Please design the cross rib that keeps the deck of a wheeled engine frame from sagging. The frame is an inverted steel channel, 4 mm thick. Inside, it is 287 mm wide and 50 mm deep below the deck, with 4 mm radii where deck and walls meet.

The engine stands on pads in pairs, 86 mm to each side of the middle. A pad brings 245 N of weight. Shaking adds an estimated 2.3 kN, still to be tested. Assume that one rib takes a whole pair.

At the frame's ends, a Ø16 axle crosses underneath. Its axis lies 10 mm in from the end and 60 mm below the deck's top, and the rib there must not touch it. Nothing may hang below the channel's walls. Each frame takes six, so we need 6,000 a year.

A rib has to carry two pad loads across to the channel's walls. A flat plate on edge does that with little steel, so I cut it by laser from 4 mm S235, the same thickness as the channel it is welded to.

It fills the channel's section: 287 mm wide and the full 50 mm deep, with 4 mm radii at the upper corners to follow the bends. Each pad stands 57.5 mm from its wall, so the moment is 2,545 N × 57.5 mm = 146 N m. The section modulus is 4 × 50² / 6 = 1,667 mm³, which gives 88 N/mm², without counting any help from the deck.

The 4 mm thickness also suits the frame's ends. With its outer face flush there, the rib passes the axle with 0.5 mm to spare. The plates are tumbled before welding.

The part in FreeCAD (millimetres):

```python
"""Base rib."""

import FreeCAD as App
import Part
from FreeCAD import Vector

BASE_W = 295
BASE_H = 54
BASE_T = 4
BASE_BEND = 4

half = BASE_W / 2 - BASE_T
rib = Part.makeBox(BASE_T, 2 * half, BASE_H - BASE_T, Vector(0, -half, -BASE_H))

# Round the two upper corners
corners = [
    e for e in rib.Edges
    if abs(e.CenterOfMass.z + BASE_T) < 0.01 and abs(abs(e.CenterOfMass.y) - half) < 0.01
]
result = rib.makeFillet(BASE_BEND, corners)
Part.show(result)
```
